- Job: the hollow link between a robot's roll reducer and its wrist.
- Datum: rear face and roll axis.
- Rear: the reducer's output has a 100 mm boss, 2.5 high, and eight M10 threads at 74 radius, 15° either side of each diagonal. A 10 mm dowel sits at the same radius, on the horizontal, to the right as one looks forward.
- Front, at 609 mm: the wrist has an 84 mm spigot, 3 long, and eight M6 threads on a 124 circle, the first 22.5° off the horizontal, screwed from behind. A 6 mm dowel sits at 62 radius, on the horizontal, to the left.
- A 30 mm shaft turns on the axis along the whole length.
- Roll zero: a two-pin gauge spans the joint to the elbow. Its pin needs a reamed 6 mm hole, 6 deep, in the left side of the link, level with the axis and 9 mm from the rear face.
- Load: 50 kg at 934 mm and a 35 kg wrist at 759 mm, with the arm level. Tool position matters, so sag does too.
- Every kilogram here loads two axes behind it.
- Welding shop; 80 a year.

Strength is easy here. About 310 mm out, the load gives some 460 N m, and a tube of 106 outside and 86 inside has only 7 MPa. Stiffness is the real question: that same tube throughout would sag about 0.5 mm at the tool under 50 kg. So the link grows towards the root, where bending is greatest.

A356 keeps it light, and sand casting round a single core gives a tapered tube with walls of about 10 mm. Four ribs start near the 184 mm root flange and run out some 300 mm along the tube. They stand between the four pairs of M10 screws, whose seats are milled to leave 21 mm under the washers.

The front flange is 138 across and 13 thick; its bolt circle lies far enough out for a driver to pass the tube. Both ends are machined with recesses for their spigots. There is also a flat pad on top.

The part in build123d (millimetres):

```python
"""Forearm: x runs forward along the roll axis, with the rear face at x = 266; y is to the left and z up."""

import math
from collections import namedtuple
from functools import cache
from build123d import *

Holes = namedtuple("Holes", "side level points d depth kind sink", defaults=("plain", None))
Seat = namedtuple("Seat", "side level d depth centre lead", defaults=((0, 0), 0.8))  # a round bore; lead: its lead-in chamfer, 0 on a clearance bore
Pocket = namedtuple("Pocket", "side level corners depth")
Keyway = namedtuple("Keyway", "shaft middle length")  # on the +x side of a shaft along z


def polar(radius, angle, centre=(0, 0)):
    return centre[0] + radius * math.cos(math.radians(angle)), centre[1] + radius * math.sin(math.radians(angle))


def bolt_circle(d, count, start=0, centre=(0, 0)):
    return tuple(polar(d / 2, start + 360 * k / count, centre) for k in range(count))


def oblong(u0, u1, v0, v1, radius=0):
    return (u0, v0, radius), (u1, v0, radius), (u1, v1, radius), (u0, v1, radius)


PITCH = {3: 0.5, 4: 0.7, 5: 0.8, 6: 1, 8: 1.25, 10: 1.5, 12: 1.75, 16: 2, 20: 2.5}  # ISO 261
CLEAR = {3: 3.4, 4: 4.5, 5: 5.5, 6: 6.6, 8: 9, 10: 11, 12: 13.5, 16: 17.5, 20: 22}  # ISO 273
DOWEL = {5: 10, 6: 14, 10: 24, 12: 28, 20: 40}  # ISO 2338: length
KEY = {12: (4, 4, 2.5, 1.8), 16: (5, 5, 3, 2.3), 25: (5, 5, 3, 2.3), 30: (5, 5, 3, 2.3), 35: (10, 8, 5, 3.3)}  # DIN 6885: width, height, depth in shaft and hub; hollow shafts take the 5 x 5
BLEND = 5
DRILL_POINT = 140
PLUG_PITCH = 1
PLUG_LENGTH = 8


def dowel_holes(side, level, d, *points):
    return Holes(side, level, points, d, DOWEL[d] / 2 + 0.5, "ream")


def zero_hole(side, level, at):
    """One of a pair across a joint. A two-pin gauge drops into both where the axis stands at zero"""
    return Holes(side, level, (at,), 6, 6, "ream")


FOREARM_LENGTH = 1025
Reducer = namedtuple("Reducer", "ratio torque kg flange_d flange_t pilot_d back face carrier_d boss_d hole_d hollow case_m case_bolts carrier_m carrier_bolts dowel_d dowel_at")
J4_REDUCER = Reducer(33, 490, 15, 236, 22, 200, 38, 38, 172, 100, 56, True, 8, bolt_circle(218, 12, 15), 10, tuple(polar(74, a + b) for a in (45, 135, 225, 315) for b in (-15, 15)), 10, (-74, 0))
J4_SEAT_X = 228
FOREARM_ROOT, WRIST_NECK = J4_SEAT_X + J4_REDUCER.face, 150
FOREARM_END = FOREARM_LENGTH - WRIST_NECK
NECK_BOLT_X, NECK_FLANGE_D = FOREARM_END - 13, 138
FOREARM_TUBE = ((0, FOREARM_ROOT), (92, FOREARM_ROOT), (92, 289, 3), (61, 291, 3), (60, 440, 300), (53, 580, 300), (48, 850), (50, NECK_BOLT_X - 7), (50, NECK_BOLT_X), (NECK_FLANGE_D / 2, NECK_BOLT_X), (NECK_FLANGE_D / 2, FOREARM_END), (0, FOREARM_END))
FOREARM_ROOM = ((0, FOREARM_ROOT), (45, FOREARM_ROOT), (45, 285), (50, 305), (49, 440), (43, 580), (38, 850), (38, FOREARM_END), (0, FOREARM_END))
FOREARM_RIB_ROWS = ((280, 89, 17), (350, 88, 17), (420, 84, 16), (500, 67, 14), (575, 50, 11))  # x, height over the axis, half width
FOREARM_PAD, FOREARM_PAD_Z = oblong(585, 660, -24, 24, 14), 63
J4_CARRIER_HOLES = Holes("-x", FOREARM_ROOT, J4_REDUCER.carrier_bolts, CLEAR[10], 25)
ROOT_SEAT_X, ROOT_SEAT_D = 287, 80
ROOT_SEATS = tuple((polar(103, a - 11), polar(103, a + 11)) for a in (45, 135, 225, 315))  # screw seats between the ribs
NECK_CIRCLE = 124  # a driver passes the tube
NECK_BOLTS = bolt_circle(NECK_CIRCLE, 8, 22.5)
NECK_HOLES = Holes("+x", FOREARM_END, NECK_BOLTS, CLEAR[6], FOREARM_END - NECK_BOLT_X)
NECK_PILOT_D = 84
FOREARM_SEATS = Seat("-x", FOREARM_ROOT, J4_REDUCER.boss_d, 4), Seat("+x", FOREARM_END, NECK_PILOT_D, 5)
FOREARM_DOWELS = dowel_holes("-x", FOREARM_ROOT, J4_REDUCER.dowel_d, J4_REDUCER.dowel_at), dowel_holes("+x", FOREARM_END, 6, (NECK_CIRCLE / 2, 0))
FOREARM_ZERO = zero_hole("+y", 92, (275, 0))
BASE = Location()
ACROSS = {"x": Plane.YZ, "y": Plane.XZ, "z": Plane.XY}
CUT = Mode.SUBTRACT


def point(axis, level, at=(0, 0)):
    u, v = at[:2]
    return Vector({"x": (level, u, v), "y": (u, level, v), "z": (u, v, level)}[axis])


def normal(side):
    return point(side[1], 1 if side[0] == "+" else -1)


def spot(side, level, at=(0, 0)):
    """The place on a face whose z looks out of it."""
    return Plane(point(side[1], level, at), point(side[1], 0, (1, 0)), normal(side)).location


def sketch(plane, corners):
    """A closed outline; a corner with a third number is rounded to that radius."""
    spots, arcs = [Vector(*c[:2]) for c in corners], []
    for k, (corner, here) in enumerate(zip(corners, spots)):
        radius = corner[2] if len(corner) > 2 else 0
        back, on = (spots[k - 1] - here).normalized(), (spots[(k + 1) % len(spots)] - here).normalized()
        half = math.radians(back.get_angle(on)) / 2
        arcs.append((here + back * (radius / math.tan(half)), here + (back + on).normalized() * (radius / math.sin(half) - radius), here + on * (radius / math.tan(half))) if radius else (here,))
    with BuildSketch(plane, mode=Mode.PRIVATE) as outline:
        with BuildLine():
            for before, arc in zip(arcs[-1:] + arcs, arcs):
                if (arc[0] - before[-1]).length > 1e-6:
                    Line(before[-1], arc[0])
                if len(arc) == 3:
                    ThreePointArc(*arc)
        make_face()
    return outline.sketch


def across(axis, level):
    return ACROSS[axis].offset(-level if axis == "y" else level)


def prism(axis, corners, start, end, mode=Mode.ADD, draft=0):
    """Extrudes an outline along an axis."""
    face, way = sketch(across(axis, start), corners).face(), point(axis, end - start).normalized()
    extrude(face if face.normal_at().dot(way) > 0 else -face, abs(end - start), taper=draft, mode=mode)


def barrel(axis, profile, centre=(0, 0), mode=Mode.ADD):
    """Revolves a profile of (radius, level) about an axis."""
    origin, radial, along = point(axis, 0, centre), point(axis, 0, (1, 0)), point(axis, 1)
    revolve(sketch(Plane(origin, radial, radial.cross(along)), profile), Axis(origin, along), mode=mode)


def pitch_of(holes):
    return PLUG_PITCH if holes.kind == "port" else PITCH[holes.d]


def drilled(holes):
    """Diameter and full depth of the drill that makes these holes."""
    if holes.kind == "ream":
        return holes.d - 0.2, holes.depth + 1.5
    if holes.kind in ("plain", "blind"):
        return holes.d, holes.depth
    return round(holes.d - pitch_of(holes) + 0.01, 1), holes.depth + (3 * pitch_of(holes) if holes.kind == "tap" else 0)


def sized_depth(holes):
    """How deep the thread or the reamed size goes."""
    return PLUG_LENGTH + 3 + (holes.sink[1] if holes.sink else 0) if holes.kind == "port" else holes.depth


def hole_profile(holes):
    (core, deep), full = drilled(holes), sized_depth(holes)
    mouth = [(holes.sink[0] / 2, 0), (holes.sink[0] / 2, -holes.sink[1]), (holes.d / 2, -holes.sink[1])] if holes.sink else [(holes.d / 2, 0)]
    below = [(core / 2, -full), (core / 2, -deep)] if deep > full else []
    tip = core / 2 / math.tan(math.radians(DRILL_POINT / 2)) if holes.kind in ("blind", "tap", "ream") else 0
    return [(0, 0), *mouth, (holes.d / 2, -full), *below, (0, -deep - tip)]


def seat_profile(seat):
    r = seat.d / 2
    return [(0, 0), *([(r + seat.lead, 0), (r, -seat.lead)] if seat.lead else [(r, 0)]), (r, -seat.depth), (0, -seat.depth)]


def machine(*features, frame=BASE):
    """Cuts holes, seats, pockets and keyways; slanted holes have a frame of their own."""
    for f in features:
        if isinstance(f, Pocket):
            prism(f.side[1], f.corners, f.level, f.level - f.depth * (1 if f.side[0] == "+" else -1), CUT)
        elif isinstance(f, Keyway):
            width, _, deep, _ = KEY[f.shaft]
            prism("x", oblong(-width / 2, width / 2, f.middle - f.length / 2, f.middle + f.length / 2, width / 2), f.shaft / 2 - deep, f.shaft / 2 + 1, CUT)
        else:
            profile, centres = (hole_profile(f), f.points) if isinstance(f, Holes) else (seat_profile(f), [f.centre])
            cutter = revolve(sketch(Plane.XZ, profile), Axis.Z, mode=Mode.PRIVATE)
            with Locations(*(frame * spot(f.side, f.level, centre) for centre in centres)):
                add(cutter, mode=CUT)


@cache
def forearm_skin():
    with BuildPart() as skin:
        barrel("x", FOREARM_TUBE)
        for upright in (True, False):  # four ribs at the root, as two crossed blades
            blades = [((0, high), (half - 3, high - 1, 7), (half + 3, 0), (half - 3, 1 - high, 7), (0, -high), (3 - half, 1 - high, 7), (-3 - half, 0), (3 - half, high - 1, 7)) for _, high, half in FOREARM_RIB_ROWS]
            loft([sketch(across("x", row[0]), blade if upright else [(c[1], c[0], *c[2:]) for c in blade]) for row, blade in zip(FOREARM_RIB_ROWS, blades)])
        prism("z", FOREARM_PAD, 42, FOREARM_PAD_Z, draft=20)
        fillet(skin.edges(Select.NEW), BLEND)
    return skin.part


with BuildPart() as forearm:
    add(forearm_skin())
    barrel("x", FOREARM_ROOM, mode=CUT)
    with BuildSketch(across("x", ROOT_SEAT_X)):
        for a, b in ROOT_SEATS:
            SlotCenterPoint((Vector(a) + Vector(b)) / 2, b, ROOT_SEAT_D)
    extrude(amount=6, mode=CUT)
    machine(*FOREARM_SEATS, J4_CARRIER_HOLES, NECK_HOLES, *FOREARM_DOWELS, FOREARM_ZERO)

result = forearm.part
```
